An actuator in a small gripper runs at up to 2,000 V and is proved at 2,500 V. Its end contact faces a thin laminate plate, which we don't want to count on as insulation. Design the barrier between them.

On the common axis, the contact is 3.6 mm across and may spread to 4.2 mm when pressed. The plate is a regular twelve-sided figure, 6 mm across flats, covered with bonding tape of the same outline. Silicone sealant, 5.8 mm across, surrounds the contact and must adhere to the barrier. Legs hinge just outside the plate, so nothing may project beyond it. Up to 0.1 mm of thickness is free. 80 pieces a year.

Two paths need blocking: through the barrier and round its edge.

For the first, 0.05 mm PET film sees 2,500 V / 50 µm = 50 V/µm at the proof test, well inside what sound PET film withstands for a short time. It takes half of the thickness allowed.

For the second, the disc should be as wide as it can be. I give it the plate's own outline, twelve-sided and 6 mm across flats, so it covers the plate fully and stays clear of the legs. Even with the contact spread to 4.2 mm, (5.8 − 4.2) / 2 = 0.8 mm of the surface path lies under sealant. A round disc inside the flats would leave the plate's corners bare.

The sealant blocks that path only where it sticks, and silicone holds unevenly on plain PET. I therefore take film that is corona-treated on both sides, as the disc fits either way up; before the first batch, a cured bead of the sealant must be peeled from an offcut to see that it holds.

It is a flat blank with no holes, laser cut from film.

The part in CadQuery (millimetres):

```python
"""Insulating disc."""

import math

import cadquery as cq

PIPE_BORE = 9.8
ANCHOR_SETS = {9: (5.5, 0.12), 9.2: (5.6, 0.15), 9.4: (5.7, 0.15), 9.6: (5.8, 0.18), 9.8: (6, 0.18), 10: (6, 0.18)}
PLATE_AF = ANCHOR_SETS[PIPE_BORE][0]  # across the plate's flats
LEGS = 6
INSULATOR_T = 0.05


def plate_outline(across_flats):
    radius = across_flats / 2 / math.cos(math.pi / (2 * LEGS))
    angles = [math.radians(90 / LEGS + i * 180 / LEGS) for i in range(2 * LEGS)]
    corners = [(radius * math.cos(a), radius * math.sin(a)) for a in angles]
    return cq.Workplane("XY").polyline(corners).close()


result = plate_outline(PLATE_AF).extrude(INSULATOR_T)
```
